- Edges the access opening of a light-tight shell and carries the foam bead on which the lid shuts.
- Datum: centre plane, at the corner where the bead's line turns upward; y back, z up, mm.
- Bead line from the side: level in front of the datum, then to (152, 65), then to (237, 255.5) at the roof; corner radii 30 and 85. The bead is 7 wide, centred at x = ±200.7, and pressed with about 35 N in all.
- Shell: inner side walls at x = ±205; the front wall bows out 22, its inner face reaching about y = -76 in the middle at the bead's level.
- At the top a cover closes on foam tape, 9 wide, on a level face at z = 260 that ends at y = 259.
- Lid arms swing through the opening at x = ±181 to ±187.
- A 10 x 3 magnet lies flush in the bead's level at y = -55, x = 0. A 23 x 14 switch is stuck to an upright face at x = 197, near (-17, -5).
- No light may pass between rim and shell. 200 a year.

The bead's path bends in two views and follows a bowed shell, so the rim is cast in polyurethane and painted black. One piece leaves no joint under the bead.

Along the sides it runs from x = 197 to 204.3, which just carries the 7 mm bead and leaves 10 mm to the lid arms. It is 19 mm deep below the bead, for stiffness and for a long bond to the shell. A 9 mm thick header crosses the top; its upper face takes the cover's foam tape, and the arms pass beneath it.

The rim is bonded in with black adhesive, which also shuts out light. At the side walls it stands back 0.7 mm to leave room for that adhesive, except for a rib 1 mm high that comes within 0.1 mm of the wall and centres the rim. A 24 mm wide block at the front has a 10.2 mm pocket, 3 mm deep, for the magnet. The mould opens upward, with one slide from behind.

The part in CadQuery (millimetres):

```python
"""Rim. Black frame round the hood's opening, bedded on the housing in black polyurethane adhesive; its header runs under the top cover's edge. The brief's datum lies at (0, -191, 279) here."""

import cadquery as cq

HALF = 210
WALL = 5
CORNER_R = 12
CROWN_Y, CROWN_Z = 22, 8  # how far the middle of front and top stands out from the sides
PROFILE = [(-245, -10), (-252, 90), (-255, 190), (-250, 275), (-238, 335), (-209, 400), (-163, 460), (-108, 512), (-78, 536), (-52, 552), (-15, 562), (60, 567), (170, 569), (300, 567)]  # y, z at the sides
CREST, CREST_R = [(-300, 279), (-191, 279), (-39, 344), (46, 534.5)], (30, 85)  # the rim's top, on which the sealing bead lies
RIM_DEPTH = 19
RIM_IN = 13
RIM_PLAY = 0.7
HEADER_LOW = 530
HEADER_TOP = 539
HEADER_BACK = 68
CATCH_Y = -246
CATCH_Z = 279
INNER = HALF - WALL


def slab(x0, x1, y0, y1, z0, z1):
    """A block between limits."""
    return cq.Workplane("XY", origin=(x0, y0, z0)).box(x1 - x0, y1 - y0, z1 - z0, centered=False)


def skin(inset=0):
    """The crowned outer form of the instrument, less inset all round."""
    line = cq.Edge.makeSpline([cq.Vector(0, y, z) for y, z in PROFILE])
    steps = [k / 40 for k in range(41)]
    points = [line.positionAt(t) + line.tangentAt(t).cross(cq.Vector(1, 0, 0)) * inset for t in steps]
    sections = []
    for x in (inset - HALF, 0, HALF - inset):
        crown = 1 - (x / HALF) ** 2
        curve = [p + cq.Vector(x, -CROWN_Y * crown, CROWN_Z * crown) for p in points]
        heel = cq.Vector(x, curve[-1].y, curve[0].z)
        sections.append(
            cq.Wire.assembleEdges(
                [
                    cq.Edge.makeSpline(curve, parameters=steps),
                    cq.Edge.makeLine(curve[-1], heel),
                    cq.Edge.makeLine(heel, curve[0]),
                ]
            )
        )
    body = cq.Workplane(obj=cq.Solid.makeLoft(sections))
    corners = [max(body.faces(side).val().Edges(), key=lambda e: e.Length()) for side in ("<X", ">X")]
    return body.newObject(corners).fillet(max(CORNER_R - inset, 2))


def under_crest(rise=0):
    """All that lies under the rim's crest, whose last slope runs on through the roof."""
    (ya, za), (yb, zb) = CREST[2:]
    beyond = (yb + (yb - ya) / 3, zb + (zb - za) / 3)
    side = (
        cq.Workplane("YZ")
        .polyline([(320, -40), (320, beyond[1]), beyond, *CREST[2::-1], (-300, -40)])
        .close()
    )
    if rise:
        side = side.offset2D(rise, "intersection")
    zone = side.extrude(HALF + 20, both=True)
    for (y, z), r in zip(CREST[1:], CREST_R):
        zone = zone.edges(cq.selectors.NearestToPointSelector((0, y, z))).fillet(r - rise)
    return zone


def glue_gaps(wall, rib):
    """Room for the adhesive at both side walls, all but a crush rib that runs so far over the crest"""
    inner = wall - RIM_PLAY
    return (
        slab(-HALF, HALF, -300, 100, 0, 600)
        .cut(slab(-inner, inner, -300, 100, 0, 600))
        .cut(under_crest(rib + 0.5).cut(under_crest(rib - 0.5)))
    )


below_header = slab(-220, 220, -300, 100, 200, HEADER_LOW)

rim = (
    skin(WALL + 0.1)
    .intersect(slab(-220, 220, -300, HEADER_BACK, CREST[0][1] - RIM_DEPTH, HEADER_TOP))
    .intersect(under_crest())
    .cut(skin(RIM_IN).intersect(below_header))
    .cut(under_crest(-RIM_DEPTH).intersect(below_header))
    .cut(glue_gaps(INNER, -12))
    .union(slab(-12, 12, CATCH_Y - 17, CATCH_Y + 8, CATCH_Z - 12, CATCH_Z))  # seat of the catch's magnet
    .cut(cq.Workplane("XY", origin=(0, CATCH_Y, CATCH_Z)).circle(10.2 / 2).extrude(-3))
)

result = rim
```
